To keep a robot from driving down stairs, two distance sensors watch the floor ahead. Each needs its own mount, which makes 3,000 a year.

The datum is the deck that carries the mount, 316 mm above the floor; depths run forward from the robot's axis. The deck has M3 threads at depth 137, 12 mm to each side of the sensor's middle.

The sensor should sit near depth 167, 37 mm above the deck, and look 25 degrees down through a 26 × 14 mm opening in the cover, which is centred 22 mm up at depth 200. Its beam then meets the floor about 750 mm ahead of the front castor. Stopping takes 580 mm.

The sensor weighs 5 g. It has a flange with 3.4 mm holes 32 mm apart, and two 7 mm lenses, 10 mm apart, that stand 4 mm proud of the flange. A computer ends at depth 113.

Aim decides this part. One degree of error moves the spot on the floor by about 35 mm, and the margin is 750 − 580 = 170 mm. An ordinary bend is accurate enough, and no adjuster can slip in service.

It is a single angle in 3 mm S235, 44 mm wide: a foot on the deck, and a face that leans 25 degrees forward. The sensor goes on the back of the face and looks through a 20 × 12 mm window, which clears the 17 × 7 mm that its two lenses cover.

The sensor's flange has plain holes, so the bracket carries the M3 threads, 32 mm apart. That is why it is 3 mm thick; a 5 g sensor would be safe on much less. The foot starts at depth 130, clear of the computer, and has 3.4 mm holes. It is laser cut, bent, tapped and zinc plated.

CAD program (CadQuery, mm):

```python
"""Stair bracket."""

from math import cos, radians, sin, tan
import cadquery as cq

MID_DECK = (313, 3)
MID_TOP = sum(MID_DECK)
HEAVY_SHEET = 3
DROP_SCREW = 16
DROP_WINDOW = (20, 12)
STAIR_XY, STAIR_TILT, STAIR_RISE = (80, 152), 25, 38  # two look at the floor 750 ahead of the leading castor; it stops from 1.5 m/s in 430, and 150 of delay
STAIR_BRACKET_W, STAIR_FOOT_SCREW = 44, (12, 137)
SIDES = (-1, 1)
CLEAR = {2: 2.4, 3: 3.4, 4: 4.5, 5: 5.5, 6: 6.6, 8: 9}  # ISO 273 medium


def pair(x, y):
    return [(sx * x, y) for sx in SIDES]


STAIR_FACE = cq.Plane(
    origin=(0, STAIR_XY[1], MID_TOP + HEAVY_SHEET / 2),
    xDir=(-1, 0, 0),
    normal=(0, cos(radians(STAIR_TILT)), -sin(radians(STAIR_TILT))),
)


def holes(plane, points, d, depth=20):
    """Round holes that go through the plane, both ways."""
    return cq.Workplane(plane).pushPoints(points).circle(d / 2).extrude(depth / 2, both=True)


def make_stair_bracket():
    """Aims a drop sensor at the floor ahead. Here z counts from the floor, so the deck's top is at 316; y is the depth, and x = 0 is the sensor's middle."""
    z, half = MID_TOP + HEAVY_SHEET / 2, HEAVY_SHEET / 2
    start = STAIR_FOOT_SCREW[1] - 7
    miter = half * tan(radians((90 - STAIR_TILT) / 2))
    inner = (STAIR_XY[1] - miter, z + half)
    outer = (STAIR_XY[1] + miter, z - half)
    top_inner = STAIR_FACE.toWorldCoords((0, STAIR_RISE + 12, -half))
    top_outer = STAIR_FACE.toWorldCoords((0, STAIR_RISE + 12, half))

    # bent at a middle radius of 1.5 thicknesses
    strip = (
        cq.Workplane("YZ")
        .polyline([
            (start, z - half),
            outer,
            (top_outer.y, top_outer.z),
            (top_inner.y, top_inner.z),
            inner,
            (start, z + half),
        ])
        .close()
        .extrude(STAIR_BRACKET_W / 2, both=True)
        .edges(cq.selectors.NearestToPointSelector((0, *inner)))
        .fillet(HEAVY_SHEET)
        .edges(cq.selectors.NearestToPointSelector((0, *outer)))
        .fillet(2 * HEAVY_SHEET)
    )
    window = (
        cq.Workplane(STAIR_FACE)
        .center(0, STAIR_RISE)
        .placeSketch(cq.Sketch().rect(*DROP_WINDOW).vertices().fillet(3))
        .extrude(10, both=True)
    )
    return (
        strip
        .cut(holes(cq.Plane.XY(origin=(0, 0, z)), pair(*STAIR_FOOT_SCREW), CLEAR[3]))
        .cut(holes(STAIR_FACE, pair(DROP_SCREW, STAIR_RISE), 3))
        .cut(window)
    )


result = make_stair_bracket()
```
